One shaft drives both sides of a sliding plate, so that they move together. Forty a year.

All places are measured along the shaft from the carriage's middle. Two 14-tooth 08B sprockets (28.5 mm pitch radius) have their teeth at ±658 mm and their hubs outward to ±678. Flange bearings sit on the arms' outer faces, from ±685 to ±715. The gearmotor's hollow shaft ends at +825, with the middle of its key at +779. An encoder's hub fills −733 to −785. All bores are 25 mm, and keys are 8 mm wide to DIN 6885. The motor gives 63 N m, 113 at its peak, and each sprocket takes half. The two sides of the plate should stay within 1 mm of each other. The bearings and hubs are clamped by set screws.

Every bore is 25 mm, so the shaft can be one plain diameter from end to end, 1,610 mm long. Shoulders would only stop the parts from sliding on; their set screws locate them.

What needs checking is twist. At peak torque the far sprocket takes 56.5 N m over 1,316 mm of shaft, which turns 0.024 rad, or 0.7 mm at the chain. That meets the 1 mm.

C45 bar suits keyed drives: at 113 N m a core of 21 mm, below the keyways, sees about 62 N/mm². The bar is cut and turned to length, with 0.5 mm chamfers so that bearings and hubs start easily.

Three keyways are then milled, 4 mm deep and all on one side, so the bar is set up once. Those at ±666 mm are 22 mm long, to suit the sprocket hubs. The gearbox's is 63 mm long, because it passes the whole torque.

CAD program (FreeCAD, mm):

```python
"""Plate shaft."""

import FreeCAD as App
import Part
from FreeCAD import Vector

LOOSE_PLAY = 1
B08_WIDTH = 14  # ISO 606
LUG08_PLATE = 6  # attachment links, ISO 606 M1: the chain's stand-off
# keys to DIN 6885 A: the length in a hub, and in a gearbox
D25_D = 25
D25_KEY_W = 8
D25_KEY_DEPTH = 4
D25_KEY_L = 22
D25_DRIVE_L = 63
# worm gearmotor: centre distance, gap to the wall
SIZE50_CENTRES = 50
SIZE50_GAP = 48
SHAFT_CHAMFER = 0.5
ENCODER_HUB = 52
ARM_X = 685
ARM_WALL = 4
PLATE_TRACK = (35, 43, 6)
SIDE_BAR = (10, 115)
PLATE_HALF = ARM_X - ARM_WALL - PLATE_TRACK[0] - LOOSE_PLAY - SIDE_BAR[0]
PLATE_CHAIN = PLATE_HALF + SIDE_BAR[0] + LUG08_PLATE + B08_WIDTH / 2


def keyseat(z, length):
    """Seat toward +x in a shaft along z."""
    x = D25_D / 2 - D25_KEY_DEPTH
    r = D25_KEY_W / 2
    low = z - length / 2
    high = z + length / 2
    a = Vector(x, -r, low + r)
    b = Vector(x, r, low + r)
    c = Vector(x, r, high - r)
    d = Vector(x, -r, high - r)
    outline = Part.Wire([
        Part.Arc(a, Vector(x, 0, low), b).toShape(),
        Part.LineSegment(b, c).toShape(),
        Part.Arc(c, Vector(x, 0, high), d).toShape(),
        Part.LineSegment(d, a).toShape(),
    ])
    return Part.Face(outline).extrude(Vector(D25_D - x, 0, 0))


def keyed_shaft(start, end, keys):
    """Along z; the last of the keys is the gearbox's."""
    shaft = Part.makeCylinder(D25_D / 2, end - start, Vector(0, 0, start))
    rims = [e for e in shaft.Edges if isinstance(e.Curve, Part.Circle)]
    shaft = shaft.makeChamfer(SHAFT_CHAMFER, rims)
    seats = [keyseat(z, D25_KEY_L) for z in keys[:-1]]
    seats.append(keyseat(keys[-1], D25_DRIVE_L))
    for seat in seats:
        shaft = shaft.cut(seat)
    return shaft


def depth_of(centres):
    """A worm gearbox's width along its output."""
    return 0.92 * centres + 46


GEARBOX_MIDDLE = SIZE50_GAP + depth_of(SIZE50_CENTRES) / 2
GEARBOX_END = SIZE50_GAP + depth_of(SIZE50_CENTRES)
PLATE_SHAFT_BAR = (-ARM_X - SIZE50_GAP - ENCODER_HUB, ARM_X + GEARBOX_END, (-PLATE_CHAIN - 8, PLATE_CHAIN + 8, ARM_X + GEARBOX_MIDDLE))

result = keyed_shaft(*PLATE_SHAFT_BAR)
Part.show(result)
```
